A dish antenna for a toy rover, turned by a child's fingers; it must stay as set and come off without breaking.

From the centre of the ball that carries it:
- the ball is 3.6 mm across, of PP, on a 2.2 mm neck that comes from below;
- the dish looks forward and to the right, swings through 85 degrees and tips up by about 100;
- an astronaut's helmet stands 17 mm away, inward and ahead;
- a tilting panel's edge comes within 12 mm, behind and below;
- upward, 25 mm are free.

It should read as an open, spoked dish. It carries only itself. 60,000 a year, used dry.

The joint must snap on, hold by friction and let the neck pass. Two jaws, about 1.5 mm thick and 2.8 mm apart, straddle the ball, and the 2.2 mm neck moves between them as the dish tips. Their round seat is 0.1 mm smaller in radius than the ball, which gives the pinch. An eye of 1.8 mm goes right through each jaw. Cross pins in the mould form it, whereas a blind seat as deep could not be released.

PP lets the jaws spring open many times, and bends if the dish is trodden on. It is injection moulded, with a conical parting that follows the dish.

The dish is a shallow cone, 1.2 mm thick and 30.6 mm over opposite tabs. Six spokes join a hub to a ring, which is thicker at 1.9 mm, and their ends form the tabs. All of it lies ahead of the ball except the jaws, which end 2.4 mm behind its centre, well short of the panel.

CAD program (CadQuery, mm):

```python
"""Dish."""

from math import radians, tan
import cadquery as cq

SIDES = (-1, 1)  # left, right
DRAFT = 1
CRUSH = 0.1
BALL_D = 3.6
DISH_SPOKES, DISH_T, DISH_CONE = 6, 1.2, ((5, 4.2), (15.2, 7.4))
DISH_RING, DISH_HUB, DISH_GROOVE = (10.1, 12.9, 0.6), (4.4, 5.6, 2.4), (8.4, 9, 0.2)
DISH_SPOKE = [(2.1, 4.5), (2.4, 8.3), (1.9, 8.3), (1.9, 9.1), (2.5, 9.1), (2.5, 12), (2.3, 15.3)]
JAW_GAP, JAW_T, JAW_W, JAW_END = 2.8, 1.6, 5.8, -2.4
JAW_EYE = 1.8  # the ball seats in an eye of each jaw; a blind seat as deep would not leave the mould


def turned(points):
    """An outline of radius and height, revolved about the dish's axis."""
    return cq.Workplane("XZ").polyline(points).close().revolve(360, (0, 0, 0), (0, 1, 0))


def trough(u, v, radius, rise):
    """A half round below (u, v) whose sides rise with draft."""
    flare = rise * tan(radians(2 * DRAFT))
    return (
        cq.Workplane("YZ")
        .moveTo(u - radius, v)
        .threePointArc((u, v - radius), (u + radius, v))
        .lineTo(u + radius + flare, v + rise)
        .lineTo(u - radius - flare, v + rise)
        .close()
    )


def both_ways(points):
    """A symmetric outline from its right half."""
    return [*points, *[(-u, v) for u, v in reversed(points)]]


def dish_back(r):
    """Height of the dish's conical back at a radius; z points where the dish looks, from the middle of the ball."""
    (r0, z0), (r1, z1) = DISH_CONE
    return z0 + (z1 - z0) * (r - r0) / (r1 - r0)


def cone(r0, r1, rise):
    return [
        (r0, dish_back(r0) - rise),
        (r1, dish_back(r1) - rise),
        (r1, dish_back(r1) + DISH_T),
        (r0, dish_back(r0) + DISH_T),
    ]


ring_in, ring_out, ring_rise = DISH_RING
hub_in, hub_out, hub_rim = DISH_HUB
floor = dish_back(hub_out)

spoke = turned(cone(hub_in + 0.6, DISH_CONE[1][0] + 1, 0)).intersect(
    cq.Workplane("XY").polyline(both_ways(DISH_SPOKE)).close().extrude(12)
)
dish = turned([(r, z + (0.1 if k > 1 else 0)) for k, (r, z) in enumerate(cone(ring_in, ring_out, ring_rise))])
for k in range(DISH_SPOKES):
    dish = dish.union(spoke.rotate((0, 0, 0), (0, 0, 1), k * 360 / DISH_SPOKES))

r0, r1, depth = DISH_GROOVE  # a line across each spoke, between its notches
groove_top = dish_back(r1) + depth
dish = dish.cut(turned([(r0, 0), (r1, 0), (r1, groove_top), (r0, groove_top)]))

face = floor + DISH_T + 0.1
cup = [
    (0, floor),
    (hub_in, floor),
    (hub_in + 0.1, hub_rim),
    (hub_out - 0.5, hub_rim),
    (hub_out - 0.05, hub_rim + 0.8),
    (hub_out, floor),
    (hub_out, face),
    (0, face),
]
dish = dish.union(turned(cup))

for s in SIDES:  # jaws that pinch the ball
    top = cq.Plane(
        origin=(s * (JAW_GAP + JAW_T - 0.15) / 2, 0, floor + 0.3),
        xDir=(1, 0, 0),
        normal=(0, 0, -1),
    )
    jaw = (
        trough(0, JAW_END + JAW_W / 2 - 0.3, JAW_W / 2 - 0.3, floor)
        .extrude(s * JAW_W)
        .intersect(cq.Workplane(top).rect(JAW_T, 2 * JAW_W).extrude(floor + 1 - JAW_END, taper=DRAFT))
    )
    dish = dish.union(jaw)

dish = dish.cut(cq.Workplane("YZ").sphere(BALL_D / 2 - CRUSH))
dish = dish.cut(cq.Workplane("YZ").circle(JAW_EYE / 2).extrude(JAW_W, both=True))
dish = dish.union(
    cq.Workplane("XY", origin=(0, 0, floor + DISH_T)).circle(2.6 / 2).extrude(3, taper=8)
)  # feed horn

result = dish
```
